A robot's tool flange turns in a neck that stands out of the wrist's tilting body.

Distances along the tool axis from the wrist centre:
- Tilting body: face at 58 mm with a 78 mm bore and four M5 threads on a 100 mm circle, at 45° to the sides. A shim of about 0.5 mm lies on the face.
- Tool flange shaft: two opposed tapered roller bearings, 45 × 68 × 15, at 45 to 60 and 89 to 104 mm. A 52 × 68 × 8 seal ends at 113 mm. The flange's back is at 115 mm.
- The body swings between cheeks 94 mm apart.

Worst load: 3,080 N across the axis at 335 mm, in an emergency stop. Oil inside, coolant and chips outside. 1,200 a year.

The bearings sit 44 mm apart, centre to centre, and the load acts far ahead of them: 3,080 × 282.5 / 44 gives 19.8 kN on the front one. Only 4 mm of wall remains round it in a 76 mm barrel, so I choose steel C45 over aluminium.

Nearly every surface is round, so the neck is turned, and both 67.98 mm seats are ground. Between them the bore narrows to 62 mm, and its two shoulders take the outer rings. Where it leaves the flange, the barrel sees about 25 MPa.

A 77.96 mm spigot centres the neck in the body and carries an O-ring. The flange is 7.5 mm thick and milled to 84 mm square, which leaves 5 mm to each cheek. Its corners stay, because the screws sit there. The barrel ends at 113 mm, 2 mm short of the turning flange.

The model, in CadQuery:

```python
"""Neck."""

from math import radians, tan
import cadquery as cq

SLIP = 0.04
N6 = 0.02  # a bearing's housing is so much under its outer ring
LEAD_IN, JIG_POINT = 0.5, 118
SHIM = 0.5  # picked at assembly, to set a bearing pair's preload or a mitre pair's play
CORD_GROOVE = 2.7
CORD_DEPTH = 1.5
CLEAR = {3: 3.4, 4: 4.5, 5: 5.5, 6: 6.6, 8: 9, 10: 11, 12: 13.5, 16: 18}

MITRE_SEAT = 45
MITRE_FLOOR = MITRE_SEAT + 15  # the width of a 32909 bearing

NECK_X = 58
NECK_D = 76
NECK_HALF = 42
TILT_BORE = 78
TOOL_CIRCLE = 100

NECK_FLANGE = NECK_X + 8
NECK_CORNERS = 112
NECK_BEARING = 89
NECK_END = 113
NECK_RING = 53

spigot = (TILT_BORE - SLIP) / 2
groove = TILT_BORE / 2 - CORD_DEPTH
flange = NECK_CORNERS / 2
neck = NECK_D / 2
seat = (68 - N6) / 2
bore = 62 / 2
face = NECK_X + SHIM

# The half section of the turned piece, with its square outer edges chamfered
profile = [
    (seat + LEAD_IN, MITRE_SEAT),
    (spigot - LEAD_IN, MITRE_SEAT),
    (spigot, MITRE_SEAT + LEAD_IN),
    (spigot, NECK_RING - CORD_GROOVE / 2),
    (groove, NECK_RING - CORD_GROOVE / 2),
    (groove, NECK_RING + CORD_GROOVE / 2),
    (spigot, NECK_RING + CORD_GROOVE / 2),
    (spigot, face),
    (flange - LEAD_IN, face),
    (flange, face + LEAD_IN),
    (flange, NECK_FLANGE - LEAD_IN),
    (flange - LEAD_IN, NECK_FLANGE),
    (neck, NECK_FLANGE),
    (neck, NECK_END - LEAD_IN),
    (neck - LEAD_IN, NECK_END),
    (seat + LEAD_IN, NECK_END),
    (seat, NECK_END - LEAD_IN),
    (seat, NECK_BEARING),
    (bore + LEAD_IN, NECK_BEARING),
    (bore, NECK_BEARING - LEAD_IN),
    (bore, MITRE_FLOOR + LEAD_IN),
    (bore + LEAD_IN, MITRE_FLOOR),
    (seat, MITRE_FLOOR),
    (seat, MITRE_SEAT + LEAD_IN),
]
part = cq.Workplane("XZ").polyline(profile).close().revolve(360, (0, 0, 0), (0, 1, 0))

# Four flats across the flange
flats = (
    cq.Workplane("XY", origin=(0, 0, MITRE_SEAT - 1))
    .rect(2 * NECK_HALF, 2 * NECK_HALF)
    .extrude(NECK_END - MITRE_SEAT + 2)
)
part = part.intersect(flats)

# A key reaches the screws through the tool flange's holes
screws = (
    cq.Workplane("XY", origin=(0, 0, face))
    .polarArray(TOOL_CIRCLE / 2, 45, 360, 4)
    .circle(CLEAR[5] / 2)
    .extrude(9)
)
part = part.cut(screws)

# A dimple that lines up with its twin on the next link when the axis is at zero
mouth, depth, r = neck + 2, 3.5, 2
zero_mark = (
    cq.Workplane("XY", origin=(0, 0, NECK_BEARING - 6))
    .polyline([
        (0, mouth),
        (r, mouth),
        (r, mouth - depth),
        (0, mouth - depth - r / tan(radians(JIG_POINT / 2))),
    ])
    .close()
    .revolve(360, (0, 0, 0), (0, 1, 0))
)
result = part.cut(zero_mark)
```
